- Hides the link between the two bending axes of a robot's right wrist.
- Origin: centre of the first axis, which runs along y (left). x is forward, z up. The second axis runs along x at z = −68.
- Link: two plates 5 mm thick that meet at a corner. M3 threads at (6, 31, −22) facing +y and at (31, 6, −46) facing +x.
- A 2.2 mm cable lies on the outside of both plates. A clip at (19, 31, −28) holds its middle 3 mm off the +y plate, and stands 5.5 mm high.
- Cuff above: ends in a half round of 32.5 mm radius about the first axis; its side is at y = 23 up to z = 22, then widens to about 24 at z = 39 and 25 at z = 44.
- Hand below: the same half round about the second axis; its front is at x = 23.
- Each axis turns ±92°, and neither cuff nor hand may touch.
- No load but knocks. 200 a year.

Cuff and hand both sweep past this piece, so what remains is a band. It lies beside the cuff on the +y side, then winds round the corner to the front of the hand.

Both sweeps cut its edges. Beside the hand it stays 1 mm from the flat front, at 24 mm, and 2 mm from the half round, at 34.5 mm. With those gaps the hand has its ±92° free.

The cuff needs more. Turned 92° forward, it passes the band's front edge about 39 mm from the axis, where its side has widened to about 23.9 mm. An edge at 24 mm would leave 0.1 mm, which a printed part can't be trusted to keep. The cuff's front, 32.7 mm from its middle there, also dips 1.4 mm with the last 2°, to about 34.1 mm below the axis. An edge at 34.5 mm would leave 0.4 mm. So the edges toward the cuff are cut 1.2 mm further back, to 25.2 and 35.7 mm, which leaves about 1.3 and 1.6 mm.

The outside stands at 39.5 mm. A 1.6 mm wall then leaves about 3 mm over the cable and 1.4 mm over its clip, and the wrist stays slim.

The band is twisted, and its two screws stand at right angles. A mould would have to open in two directions for 200 pieces a year. Printed PA12 takes the shape as it is.

Each screw has a well that rests on the link with a 2 mm floor. One holds the side and one the front, so neither end of the band can lift.

The part in build123d (millimetres):

```python
"""Right wrist cover."""

import functools
import math
from bisect import bisect
from itertools import accumulate
from build123d import *

WRIST = 68
WALL = 2.5  # shells
DRAFT, PIN_DRAFT, SHUT_OFF = (math.tan(math.radians(angle)) for angle in (1, 0.6, 3))
X, Y, Z = Vector(1, 0, 0), Vector(0, 1, 0), Vector(0, 0, 1)
UPRIGHT = Plane((0, 0, 0), x_dir=Z, z_dir=X)  # rows: z, left, right (both as -y), back, front


def facing(origin, normal, across=None):
    """A plane by its normal; its x is the link's x where that can be, else its y."""
    normal = Vector(normal)
    return Plane(origin, x_dir=across or (Y if abs(normal.X) > 0.9 else X - normal * normal.X), z_dir=normal)


def section(x, y0, y1, z0, z1, above, below, parting=None):
    """The outline across x. The powers say how full each half is: 2 an ellipse, 4 nearly square. A moulded body is widest at its parting, and has draft from there."""
    sideways, slope, edges = bool(parting) and abs(parting.z_dir.Y) > 0.5, 2 * DRAFT * bool(parting), []
    (u0, u1), (v0, v1) = ((y0, y1), (z0, z1))[::-1 if sideways else 1]
    mid = (parting.origin - X * x).dot(parting.z_dir) / (parting.z_dir.Y + parting.z_dir.Z) if parting else (v0 + v1) / 2
    laid = lambda along, u, v: Vector(along, v, u) if sideways else Vector(along, u, v)
    for high in (v1 - mid, v0 - mid):
        fine = []
        for k in range(121):
            across, up = polar(1, 1.5 * k)
            power = 2 / (above if (across if sideways else high) > 0 else below)
            rise = high * up**power * (0 < k < 120)
            fine.append(((u0 + u1) / 2 + ((u1 - u0) / 2 - slope * abs(rise)) * math.copysign(abs(across) ** power, across), mid + rise))
        run = [0, *accumulate(math.dist(a, b) for a, b in zip(fine, fine[1:]))]
        spots = [(bisect(run, s := run[-1] * k / 12) - 1, s) for k in range(1, 12)]
        points = [fine[0], *(tuple(a + (b - a) * (s - run[i]) / (run[i + 1] - run[i]) for a, b in zip(fine[i], fine[i + 1])) for i, s in spots), fine[-1]]
        ways = [laid(0, -slope, math.copysign(1, way * high)) * run[-1] / 12 for way in (1, -1)]
        edges.append(Edge.make_spline([laid(x, *p) for p in points], ways, parameters=list(range(13)), scale=False))
    return Wire(edges)


def even(rows):
    """Rows at even steps, on curves that pass through the given ones and never overshoot them."""
    steps = [math.hypot(b[0] - a[0], max(abs(v - u) for u, v in zip(a[1:5], b[1:5]))) for a, b in zip(rows, rows[1:])]
    rates = [[(v - u) / h for u, v in zip(a, b)] for a, b, h in zip(rows, rows[1:], steps)]
    slopes = [rates[0], *([2 * p * q / (p + q) if p * q > 0 else 0 for p, q in zip(a, b)] for a, b in zip(rates, rates[1:])), rates[-1]]
    out, count = [], min(max(round(sum(steps) / 16), 9), 24)
    for i in range(count):
        s, k = i * sum(steps) / (count - 1), 0
        while k < len(steps) - 1 and s > steps[k]:
            s, k = s - steps[k], k + 1
        t, h = s / steps[k], steps[k]
        out.append([(1 + 2 * t) * (1 - t) ** 2 * a + t * (1 - t) ** 2 * h * p + t * t * (3 - 2 * t) * b + t * t * (t - 1) * h * q for a, b, p, q in zip(rows[k], rows[k + 1], slopes[k], slopes[k + 1])])
    return out


def body(rows, wall=0.0, shut=(False, False), at=UPRIGHT, parting=None):
    """A smooth solid through rows (along, across from, to, high from, to, fullness). With wall: the room inside, which runs past an end that isn't shut."""
    rows = even([(*r[:5], *(r[5] if isinstance(r[5], tuple) else (r[5], r[5]))) for r in rows])
    if wall:
        near = [(rows[max(k - 1, 0)], rows[min(k + 1, len(rows) - 1)]) for k in range(len(rows))]
        rows = [[r[0], *(r[i] + wall * min(math.hypot(1, (b[i] - a[i]) / (b[0] - a[0])), 4) * (1 if i % 2 else -1) for i in range(1, 5)), *r[5:]] for r, (a, b) in zip(rows, near)]
        for end, inner, way, closed in ((0, 1, 1, shut[0]), (-1, -2, -1, shut[1])):
            rows[end][0] += way * (wall if closed else -0.5)
            rows[inner][0] += way * wall * 0.6 * closed
    return Solid.make_loft([at * section(*r, parting and Plane(at.location.inverse() * parting.location)) for r in rows])


def outline(*corners):
    """A face through corners (u, v); a third number rounds that corner."""
    spots, edges = [Vector(c[0], c[1]) for c in corners], []
    if sum(a.cross(b).Z for a, b in zip(spots, spots[1:] + spots[:1])) < 0:
        return outline(*corners[::-1])
    turns = []
    for k, (p, c) in enumerate(zip(spots, corners)):
        a, b = (spots[k - 1] - p).normalized(), (spots[(k + 1) % len(spots)] - p).normalized()
        half, r = math.acos(max(a.dot(b), -1)) / 2, sum(c[2:])
        turns.append([p + a * (r / math.tan(half)), p + (a + b).normalized() * (r / math.sin(half) - r), p + b * (r / math.tan(half))] if r else [p])
    for here, there in zip(turns, turns[1:] + turns[:1]):
        edges += [Edge.make_three_point_arc(*here)] if len(here) > 1 else []
        edges += [Edge.make_line(here[-1], there[0])] if (here[-1] - there[0]).length > 1e-6 else []
    return Face(Wire(edges))


def prism(axis, start, end, *corners):
    """An outline drawn out along an axis. Its corners are (y, z) along X, (x, z) along Y and (x, y) along Z."""
    plane = Plane.YZ if axis is X else Plane.XZ if axis is Y else Plane.XY
    return Solid.extrude(Pos(axis * start) * (plane * outline(*corners)), axis * (end - start))


def rod(origin, way, d, start, end):
    return Solid.make_cylinder(d / 2, end - start, facing(Vector(origin) + Vector(way) * start, way))


def polar(r, angle):
    return r * math.cos(math.radians(angle)), r * math.sin(math.radians(angle))


def sink(planes, *corners):
    tool = Solid.revolve(Plane.XZ * outline((0, corners[0][1]), *[(d / 2, z) for d, z in corners], *[(0, corners[-1][1])] * bool(corners[-1][0])), 360, Axis.Z)
    add([tool.moved(p.location) for p in planes], mode=Mode.SUBTRACT)


WRIST_R = 32.5
WRIST_SPLIT = -23
CUFF_ROOM = 1.2  # more than beside the hand: the cuff widens away from its axis, and its front dips when it turns past level
WRIST_ROWS = [(-101, -9, 9, 8, 25, 2.2), (-91, -24, 24, 0, 34, 2.6), (-WRIST, -35, 33, -4, 39.5, 3.2), (-48, -39, 27, -8, 39.5, 3.8), (-WRIST / 2, -39.5, 16, -16, 39.5, 4.2)]  # y from, to; the upper half is the same, turned over


@functools.cache
def wrist_skin(wall=0.0):
    """One band that winds from the side of the cuff to the front of the hand."""
    lower = [(z, -y1, -y0, x0, x1, n) for z, y0, y1, x0, x1, n in WRIST_ROWS]
    upper = [(-WRIST - z, x0, x1, y0, y1, n) for z, y0, y1, x0, x1, n in lower[-2::-1]]
    return body(lower + upper, wall, (True, True))


WRIST_FACE = 26
PLATE = {"hip": 8, "knuckle": 12, "thigh": 9, "shin": 9, "shoulder": 7, "upper arm": 7, "forearm": 6, "small": 5, "yoke": 7}
WRIST_LEAVES = (Plane((0, -WRIST_FACE, 0), X, -Y), Plane((WRIST_FACE, 0, -WRIST), -Y, X))
WRIST_POSTS = [facing(leaf.from_local_coords((6, -22, PLATE["small"])), leaf.z_dir) for leaf in WRIST_LEAVES]
POST, POST_FLOOR, REACH = 10.5, 2, 100


def hollow(skin, wells=(), keep=(), wall=WALL):
    """The skin less its room. wells: posts on the frame, for screws from outside."""
    add(skin())
    add(skin(wall).cut(*keep, *[rod(p.origin, p.z_dir, POST, 0, REACH) for p in wells]), mode=Mode.SUBTRACT)
    if wells:
        screw_wells(wells)


def screw_wells(posts):
    sink(posts, (6.5, REACH), (6.5, POST_FLOOR), (3.4, POST_FLOOR), (3.4, -1))


def cut_away(*solids):
    for solid in solids:
        add(solid, mode=Mode.SUBTRACT)


@functools.cache
def make_left_wrist_cover():
    edge, sweep = 1 - WRIST_SPLIT, WRIST_R + 2
    swept = lambda more: [(60, 50), (-edge - more, 50), (-edge - more, -26), (-14, -sweep - more), (60, -sweep - more)]
    with BuildPart() as cover:
        hollow(wrist_skin, WRIST_POSTS, wall=1.6)
        cut_away(prism(X, -60, 60, *swept(CUFF_ROOM)), prism(Y, -60, 60, *[(-y, -WRIST - z) for y, z in swept(0)]))
    return cover.part


piece = make_left_wrist_cover()
about = Plane.XZ

with BuildPart() as other:
    add(piece)
    mirror(about=about, mode=Mode.REPLACE)

result = other.part
```
